A welding positioner's leg is a welded box that hangs from the tilt axis. A beam with the turntable bolts to its front. This part is that front wall. Heights are from the tilt axis.

- The leg's side walls are 15 mm thick and 730 mm apart outside. The front is closed from −1,040 to −55 mm.
- The beam's flange is 750 × 520 mm and 27 mm thick, with ten M16 × 55 screws on 3 mm washers: Y ±117.5 and ±352.5 at 235 mm above and below its centre, and ±352.5 at the centre. Two 16 mm dowels lie at Y ±230.
- The flange's centre may sit at −770, −700 or −630 mm.
- Cables pass into the beam through its 300 × 220 mm central window. Their clamp, 110 mm wide, is fitted from the front at −390 mm.
- Moment from the beam: about 40 kNm. The leg tilts 180° either way, so it acts on the joint in every direction.
- The welded leg fits no mill; a grinder removes 0.5 mm. 40 a year.

The joint needs a flat face and good threads. I plasma-cut S235 plate of 30 mm, mill 2.5 mm off while it is loose, and grind 0.5 mm once the leg is welded and stress relieved. The remaining 27 mm takes the 25 mm of screw that comes through the flange, about 1.5 diameters. The threads are drilled and tapped only after that grinding, through a jig plate with a magnetic drill. The long welds are reached from outside only and go right through the bevelled side walls, behind 18 of the 30 holes, and would run into finished threads. These 18 are drilled 8 mm on into the wall, as room for the tap.

With 470 mm between the outer rows, the moment pulls 40 / 0.47 = 85 kN on the upper row. The outer screws stand over the side walls, so their pull goes straight into these. The inner ones pull on plate 232 mm from a wall, with the slot beside them, and it gives. So I count on the two outer screws alone, 43 kN each. Sideways, three outer screws share 40 / 0.705 = 57 kN, 19 kN each, so in between a corner screw gets up to √(43² + 19²) = 47 kN. An M16 of class 8.8 is tightened to about 80 kN, so the joint stays closed. The plate is 750 mm wide, 10 mm past each wall, which gives the long welds a corner.

Three sets of ten threads and two dowel holes serve the three heights; 70 mm steps keep all rows apart. A slot 120 mm wide, from −860 to −280 mm, meets the beam's window at every height. It reaches up past the clamp, so this goes in from the front, and still leaves 49 mm to the nearest threads. With the beam at −630 mm, the flange reaches up to −370 mm and covers the clamp, so there the clamp is fitted before the beam.

CAD program (OpenSCAD, mm):

```openscad
// Leg front. Origin on the tilt axis, at the face toward the leg's inside; x is the brief's Y, y the height, and z points to the beam.

$fn = 96;
eps = 0.1;

STOCK = 3;
LEG_BOTTOM = -1040;
LEG_KNEE = -55;
LEG_FRONT_W = 750;
LEG_FRONT_T = 30 - STOCK;
SLOT_W = 120;
SLOT_TOP = -280;
SLOT_BOTTOM = -860;
BOLT_PITCH = 235;
FLANGE_BOLTS = [
    for (x = [-1.5, -0.5, 0.5, 1.5], y = [-1, 0, 1])
        if (y != 0 || abs(x) > 1) [x * BOLT_PITCH, y * BOLT_PITCH]
];
FLANGE_DOWELS = [[-230, 0], [230, 0]];
BEAM_Z = -770;
BEAM_STEPS = [0, 70, 140];

// Through holes along z; a tapped one is drawn at its major diameter.
module holes(points, diameter) {
    for (p = points)
        translate([p[0], p[1], -eps])
            cylinder(d = diameter, h = LEG_FRONT_T + 2 * eps);
}

module slot() {
    hull()
        for (y = [SLOT_BOTTOM + SLOT_W / 2, SLOT_TOP - SLOT_W / 2])
            translate([0, y]) circle(d = SLOT_W);
}

module front() {
    difference() {
        linear_extrude(LEG_FRONT_T)
            difference() {
                translate([-LEG_FRONT_W / 2, LEG_BOTTOM])
                    square([LEG_FRONT_W, LEG_KNEE - LEG_BOTTOM]);
                slot();
            }
        for (step = BEAM_STEPS)
            translate([0, BEAM_Z + step, 0]) {
                holes(FLANGE_BOLTS, 16);
                holes(FLANGE_DOWELS, 16);
            }
    }
}

front();
```
